Between a motor's body and its rear cover there is a 1.5 mm gap, fixed by metal stops, that has to keep out splashing coolant. The body's rear face is the datum: its outline is 58.45 mm square with a channel at each corner, leaving 19.2 from the axis across and 19.7 in height, with its corners rounded to 1.7 and the channels to 5.0; a round platform of 48.6 rises inside it, and the stops, which are fixed in the cover and come down with it, are 5.2 across at ±25.6, ±16.3. On top of the body a pad stands 1 mm proud, beginning 1.1 mm in front of the rear face. The cover closes over a cable, so the fitter can't watch the gasket or hold it in place while closing; 20,000 a year.

A flat gasket would seal this gap but could slip while the cover goes on. This one has a bead round its edge that drops 0.5 mm over the body's rim when it is laid on, and about 0.7 mm once the web is squeezed, so it can't slide off sideways. It can't be trusted to grip: its nip is 0.03 mm a side, while moulded rubber of this size varies by about 0.3 mm either way across, so some will lie up to 0.12 mm loose on each side. The motor must therefore stand with its rear face up while the cover goes on. A lip can't be cut from sheet, so the gasket is compression-moulded, in nitrile for oil and coolant.

The web is 1.9 mm thick when free. Closed to 1.5 mm it is squeezed by 21%, and the stops keep the screws from crushing it further.

The inner hole clears the platform by 0.3 mm. The holes for the stops are 6.2 mm across, for 0.5 mm of room, and inboard of each one a land of 2.65 mm remains. That land is the real seal at the screws, because outboard of the holes the web is only 0.25 mm wide before the bead, which backs it with another 0.8 mm. The bead stands 0.8 mm proud of the body, with its rear edge rounded to 0.5 mm.

The holes need that much room. With only 0.1 mm, a gasket that lies 0.12 mm off would use it up, and a stop coming down unseen could then land on the rubber. A gasket moulded 0.3 mm large also carries its holes outward, by 0.13 mm across and 0.08 mm in height, so with 0.12 mm of slip both ways a hole can stand 0.32 mm off its stop. The 0.5 mm of room covers that and leaves 0.18 mm for the cover's own spread.

The model, in CadQuery:

```python
"""Cover gasket. A web between frame and cover, with a bead that hugs the frame. It is drawn at its free thickness, so the web reaches 0.2 into frame and cover.

The frame is the motor's body. Z runs back from the motor's front mounting face, which puts the body's rear face at Z = 43.5; Y is up.
"""

import math
import cadquery as cq

FLANGE_T = 6
TIE_Y = 16.3
FRAME_END, FRAME_DRAFT = 43.5, 0.8
FRAME_HALF, CHANNEL_FLOOR, CHANNEL_WALL, CHANNEL_R, CORNER_R = 29.75, 20.2, 19.7, 4.5, 2.2
REAR_INSET = (FRAME_END - FLANGE_T) * math.tan(math.radians(FRAME_DRAFT))
PLATFORM_D = 48.6
COVER_Z = 45
COVER_TIE_X = 25.6  # the cover's screws, each in the middle of a stop
STOP_D, STOP_ROOM = 5.2, 0.5  # room all round each stop, which comes down unseen: a hole can stand 0.32 off it
BEAD_T, BEAD_Z, BEAD_R = 0.8, 42.8, 0.5
SQUEEZE = 0.2  # on each face of the web: 1.9 free and 1.5 fitted


def corners(x, y):
    return [(x, y), (-x, y), (-x, -y), (x, -y)]


COVER_TIES = corners(COVER_TIE_X, TIE_Y)


def frame_block(z, height, inset=0.0):
    """The frame's outline, with a channel at each corner for the mounting screws and their key, extruded up from z."""
    half, floor, wall, corner = FRAME_HALF - inset, CHANNEL_FLOOR - inset, CHANNEL_WALL - inset, CORNER_R - inset
    plane = cq.Workplane("XY", origin=(0, 0, z))
    wide = plane.rect(2 * half, 2 * floor).extrude(height).edges("|Z").fillet(corner)
    tall = plane.rect(2 * wall, 2 * half).extrude(height).edges("|Z").fillet(corner)
    channels = cq.selectors.BoxSelector((-wall - 1, -floor - 1, z - 1), (wall + 1, floor + 1, z + height + 1))
    return wide.union(tall).edges("|Z").edges(channels).fillet(CHANNEL_R + inset)


gasket = (
    frame_block(BEAD_Z, COVER_Z + SQUEEZE - BEAD_Z, REAR_INSET - BEAD_T + 0.02)
    .faces(">Z")
    .edges()
    .fillet(BEAD_R)
    .cut(frame_block(BEAD_Z, FRAME_END - SQUEEZE - BEAD_Z, REAR_INSET + 0.03))
    .faces(">Z")
    .workplane(origin=(0, 0, 0))
    .hole(PLATFORM_D + 2 * 0.3)
    .pushPoints(COVER_TIES)
    .hole(STOP_D + 2 * STOP_ROOM)
)

result = gasket
```
